We need 5,000 hollow necks a year to join the head of a twelve-channel pipette to its handle. Heights are from the floor in the head on which the neck stands.

- Head shells: close round it in a 14.5 mm bore up to 20.3 mm. A fork with prongs at 6.5 to 8.5 mm, 11.7 to 11.9 mm apart, must stop it turning or pulling out.
- Ejector collar: 14.9 mm bore, slides on the neck between 26 and 40 mm.
- Coupling nut: slipped on from below; lip bore 14.7 mm, lip's top at 46.6 mm, M18 × 1 thread above. It clamps the neck to the handle; eased, it lets the neck turn.
- Handle: end face at 49.1 mm, with a centring socket 14.3 mm wide, narrowing to 14.2 mm, and 4.2 mm deep.
- Inside: a spring 8.4 mm across from the floor up, and a 9 mm pushrod head moving between 35 and 52.6 mm.
- Loads: 92 N upward loading tips, 35 N downward ejecting them.
- Autoclaved at 121 °C.

Clamped at one end and forked at the other, the neck has to keep its shape through every autoclave cycle. PEI stays stiff at 121 °C, and moulding suits 5,000 a year.

A flange 2.5 mm thick fills the space between the nut's lip and the handle. At 16.7 mm it just passes inside the M18 × 1 thread, about 16.9 mm at its crests, and still overlaps the lip by 1 mm all round. Tip loading presses it on the handle's end with 92 / 58 = 1.6 MPa.

Above it a 14 mm spigot centres the neck. It is 3.8 mm long, 0.4 mm short of the socket's bottom, so the flange always seats.

Two slots, 2.4 mm high, leave flats 11.7 mm apart. The fork's prongs lie against these and stop rotation; the slots' lower faces take the 35 N.

The bore tapers from 10.2 mm at the top to 9.1 mm below. The pushrod's head runs in the wide part, and the narrow end leaves 1.2 mm of wall behind the slots.

CAD program (OpenSCAD, mm):

```openscad
// Neck.

$fn = 96;

DRAFT = 0.6;
PLAY = 0.2;  // running fits of mouldings
PILOT_H = 4.2;
LIP_T = 1.6;
FLANGE_T = 2.5;
NECK_D = 14.5;
NECK_FLANGE = 16.7;
NECK_SPIGOT = 14;
FORK_AT = 6.5;
FORK_T = 2;
FORK_GAP = 11.6;
COUPLING_Z = 146.5;
NECK_Z = 101.5;
FLANGE_Z = COUPLING_Z + LIP_T;
CHASSIS_Z = FLANGE_Z + FLANGE_T;
BORE_D = 10.2;  // at the top
eps = 0.01;

// A round solid from its half section, as [diameter, height].
module turned(points) {
    rotate_extrude()
        polygon([for (p = points) [p[0] / 2, p[1]]]);
}

module block(x0, x1, y0, y1, z0, z1) {
    translate([x0, y0, z0])
        cube([x1 - x0, y1 - y0, z1 - z0]);
}

flange = FLANGE_Z - NECK_Z;
top = CHASSIS_Z + PILOT_H - 0.4 - NECK_Z;

// The bore narrows toward the bottom by its draft.
module bore() {
    translate([0, 0, -eps])
        cylinder(h = top + 2 * eps,
                 d1 = BORE_D - 2 * (top + eps) * tan(DRAFT),
                 d2 = BORE_D + 2 * eps * tan(DRAFT));
}

module neck() {
    difference() {
        turned([[0, 0], [NECK_D, 0], [NECK_D, flange], [NECK_FLANGE, flange], [NECK_FLANGE, flange + FLANGE_T],
                [NECK_SPIGOT, flange + FLANGE_T], [NECK_SPIGOT, top], [0, top]]);
        bore();
        for (a = [0, 180])  // slots for the rear shell's fork
            rotate([0, 0, a])
                block(FORK_GAP / 2 + 0.05, NECK_D, -NECK_D, NECK_D, FORK_AT, FORK_AT + FORK_T + 2 * PLAY);
    }
}

neck();
```
